The operator steers a lift-assist arm by a handlebar, and this part fixes the bar to an upright steel tube of 48 mm diameter. The tube has a wider flange at each end, so nothing can be slipped over it. A separate cap closes the clamp from the front; its four M6 screws sit 39 mm to each side of the tube's axis and 11 mm above and below mid-height.

The handlebar is a bent steel tube of 27 mm, whose two ends meet this part from left and right, 46 mm from the middle and 16 mm behind the tube's axis. A cable box with two M4 screws, 44 mm apart, goes on the back, 7 mm above mid-height. A push of 150 N at the grips, 0.52 m out, must not turn the clamp. 60 a year.

150 N at 0.52 m is 78 N m round the tube. Four M6 screws at a modest 5 kN each, with a friction of 0.1, hold 2 x 0.1 x 20,000 x 0.024 = 96 N m.

I mill the clamp from an S235 block, since the handlebar is welded to it. The block is 92 mm wide, so its ends meet the bar's, and 44 mm high, which leaves room above and below a 27 mm tube for the weld. The half-round seat is 48 mm in diameter. The front face stops 1 mm short of the tube's axis, so the screws squeeze the tube before the halves can touch.

Behind the seat 10 mm of metal remain. The two M4 threads for the cable box are 10 mm deep, but at 22 mm off centre the block is 24 mm thick, so they stay clear of the seat. The M6 threads are 17 mm deep. All threads are masked before painting.

The model, in FreeCAD:

```python
"""Handle clamp. The steel tube's axis is z, which starts at the clamp's underside, 22 mm below mid-height; x points forward, to the cap."""

import FreeCAD as App
import Part
from FreeCAD import Vector

TUBE_D = 48
CLAMP_W = 92
CLAMP_H = 44
CLAMP_BACK = 34
CLAMP_GAP = 1
CLAMP_SCREW = (39, 11)
DISTRIBUTOR_UP = 7
DISTRIBUTOR_PITCH = 44
PITCH = {4: 0.7, 5: 0.8, 6: 1, 8: 1.25, 10: 1.5, 12: 1.75, 16: 2, 24: 3}
X = Vector(1, 0, 0)
Z = Vector(0, 0, 1)
SIDES = (-1, 1)


def facing(way, *point):
    """A place on a wall whose z points out along way."""
    return App.Placement(Vector(*point), App.Rotation(Z, way))


def turn(*profile):
    """A profile of (radius, height), revolved."""
    points = [Vector(r, 0, h) for r, h in profile]
    section = Part.Face(Part.makePolygon(points + points[:1]))
    return section.revolve(Vector(0, 0, 0), Z, 360)


def blind(places, d, depth, core, spare):
    """Finished to d over depth; the drill of the core goes spare further and leaves its point."""
    hole = turn((0, 0), (d / 2, 0), (d / 2, -depth), (core / 2, -depth), (core / 2, -depth - spare), (0, -depth - spare - 0.3 * core))
    return [hole.transformed(place.toMatrix()) for place in places]


def tap(places, m, depth):
    return blind(places, m, depth, round(m - PITCH[m] + 0.01, 1), 3 * PITCH[m])


CLAMP_HOLES = [facing(X, -CLAMP_GAP, y * CLAMP_SCREW[0], CLAMP_H / 2 + z * CLAMP_SCREW[1]) for y in SIDES for z in SIDES]
DISTRIBUTOR_HOLES = [facing(-X, -CLAMP_BACK, y * DISTRIBUTOR_PITCH / 2, CLAMP_H / 2 + DISTRIBUTOR_UP) for y in SIDES]


def make_handle_clamp():
    clamp = Part.makeBox(CLAMP_BACK - CLAMP_GAP, CLAMP_W, CLAMP_H, Vector(-CLAMP_BACK, -CLAMP_W / 2, 0))
    clamp = clamp.cut(Part.makeCylinder(TUBE_D / 2, CLAMP_H))
    for hole in tap(CLAMP_HOLES, 6, 17) + tap(DISTRIBUTOR_HOLES, 4, 10):
        clamp = clamp.cut(hole)
    return clamp


result = make_handle_clamp()
Part.show(result)
```
